- Connects the back face of a potted varistor to a plug blade.
- Datum: centre of the disc's back face; u outwards from the disc, v towards the blade, w up; mm.
- Disc: 34 × 34, silvered, soldered over its face. At least 1 of rim stays clear of metal. Its thickness varies, so the face shifts along u.
- Blade: copper, 5.4 wide in u, from −8.2 to −2.8. Its outer face is at v 19.7, free from w −10.3 to −0.3. Soldered.
- Between them a plastic wall, v 17.6 to 18.7, has a notch 11 wide, centred at w −5, with its sill at u 1.4.
- Resin is poured to u 1.3. The connection must leave above it.
- Cover: u 2.5, and v 20.8.
- One 40 kA surge, 8/20 µs, about 22,000 A²s.
- 300,000 a year.

The surge must spread over the whole disc, so I use a plate and tab in one piece of tinned copper ETP, 0.5 mm thick, blanked and then bent on a multi-slide.

The plate is 31 mm square with 2 mm corners, which leaves 1.5 mm of bare rim all round for the resin to seal.

A 10 mm tab leaves one edge and steps out at 45°, so that its underside is at u 1.65. That clears the resin by 0.35 mm and the wall's sill by 0.25 mm. Beyond the wall it turns 90° and runs back along the blade's outer face, over its full 5.4 mm width. This lap lies parallel to the disc's thickness. A thicker or thinner disc only slides the tab along the blade before soldering.

The tab's section is 10 × 0.5 = 5 mm², which the surge warms by about 5 K. The inside bend radius is one thickness, easy for soft copper.

CAD program (CadQuery, mm):

```python
"""Back electrode. Its tab steps up out of the resin, and laps the blade wherever the disc's thickness puts it.

The brief's datum lies at x -5.5, y 0, z 39.3; u runs towards -x, v towards -y and w towards +z.
"""

import cadquery as cq

LEAF_T = 0.5
BLADE_T = 1
BLADE_Y = 19.2
SHANK_W = 5.4
MOV = 34
MOV_T = 7
MOV_Z = 39.3
NEST = 34.6
PLATE = 31
PLATE_T = 0.5
PLATE_R = 2
WEB_X = 2
TAB_X = -7.4
BACK_X = WEB_X - PLATE_T - MOV_T
PAD = (-8, 34)
TAB_W = 10
TAB_Y = BLADE_Y + (BLADE_T + LEAF_T) / 2
BACK_TAB_Z = PAD[1] + (NEST - MOV) / 2
back_x, step_y = BACK_X - PLATE_T / 2, -PLATE / 2 - 0.4
BACK_LINE = [(back_x, PLATE / 2), (back_x, step_y), (TAB_X, step_y + TAB_X - back_x), (TAB_X, -TAB_Y), (SHANK_W / 2, -TAB_Y)]


def bent(z, line, thickness, radius, width):
    """A strip that is bent along its middle line."""
    points = [cq.Vector(x, y, z) for x, y in line]
    path = cq.Wire.makePolygon(points).fillet(radius + thickness / 2)
    start = cq.Plane(origin=points[0], xDir=(0, 0, 1), normal=points[1] - points[0])
    return cq.Workplane(start).rect(width, thickness).sweep(path)


plate = (
    cq.Workplane("YZ", origin=(BACK_X, 0, MOV_Z))
    .rect(PLATE, PLATE)
    .extrude(-PLATE_T)
    .edges("|X")
    .fillet(PLATE_R)
)

result = plate.union(bent(BACK_TAB_Z, BACK_LINE, PLATE_T, PLATE_T, TAB_W))
```
